- Insulates a motor coil from the steel of its slot. Supply 400 V; the winding is held to 120 °C.
- The stack is 60 mm long and has twelve slots. Measured from the motor's axis along a tooth, the slot runs from 54 mm (back of the tooth's shoe) to 70 mm (floor).
- The tooth's flank is 7.5 mm from its centre line. The mouth between two shoes is 4 mm wide.
- Over the last 4 mm at each end the slot is 1 mm wider all round. A moulded skirt fills that step, and no bare steel may show where it begins.
- Wire 0.75 mm thick is wound in through the mouth. Resin is poured in afterwards.
- Slot space is scarce.
- Needed: 120,000 a year.

One sheet can cover shoes, flanks and floor without a seam, so I fold it from flat stock. PET serves at 120 °C and is cheap. It is cut on a steel-rule die and folded over a hot form, which sets its five bends.

At 0.25 mm the sheet takes little of the slot, yet keeps its folded shape while the wire goes in. The bends have a 0.3 mm inside radius, to sit close in the corners.

The liner is as long as the stack, 60 mm. It therefore laps the whole skirt at each end, and the joint between the two is covered.

At the mouth, each lip stands 0.5 mm past the shoe's tip, so the wire meets plastic and not a stamped edge. That leaves 3 mm open for winding.

CAD program (CadQuery, mm):

```python
"""Slot liner. One sheet along shoes, flanks and floor of a slot, as long as the stack. z = 0 is the stack's middle."""

import math
import cadquery as cq

LAMINATIONS = 120
LAMINATION_T = 0.5
STACK_L = LAMINATIONS * LAMINATION_T
TEETH = 12
TOOTH_W, SHOE_BACK, SLOT_FLOOR, SLOT_MOUTH = 15, 54, 70, 4
LINER_T = 0.25
LINER_BEND = 0.3
LINER_LIP = 0.5

HALF_PITCH = math.radians(180 / TEETH)


def slot_corner(x):
    """Where the slot's floor at x meets that of the next tooth."""
    return x, x * math.tan(HALF_PITCH)


def shoe_tip(x):
    """Where the shoe's back at x meets the slot's mouth."""
    return x, (x * math.sin(HALF_PITCH) - SLOT_MOUTH / 2) / math.cos(HALF_PITCH)


def across_slot(points):
    """Points beside the tooth on +x, mirrored onto the next tooth and in reverse order."""
    c, s = math.cos(2 * HALF_PITCH), math.sin(2 * HALF_PITCH)
    return [(x * c + y * s, x * s - y * c, *rest) for x, y, *rest in points[::-1]]


LINER_EDGE = shoe_tip(SHOE_BACK)[1] + LINER_LIP


def side(inset):
    back, flank, floor, bend = SHOE_BACK + inset, TOOTH_W / 2 + inset, SLOT_FLOOR - inset, LINER_BEND + LINER_T - inset
    half = [(back, LINER_EDGE), (back, flank, bend), (floor, flank, bend)]
    return [*half, (*slot_corner(floor), bend), *across_slot(half)]


points = side(0) + side(LINER_T)[::-1]

liner = (
    cq.Workplane("XY", origin=(0, 0, -STACK_L / 2))
    .polyline([p[:2] for p in points])
    .close()
    .extrude(STACK_L)
)

# a third number rounds that corner
for x, y, radius in (p for p in points if len(p) > 2):
    liner = liner.edges("|Z").edges(cq.selectors.NearestToPointSelector((x, y, 0))).fillet(radius)

result = liner
```
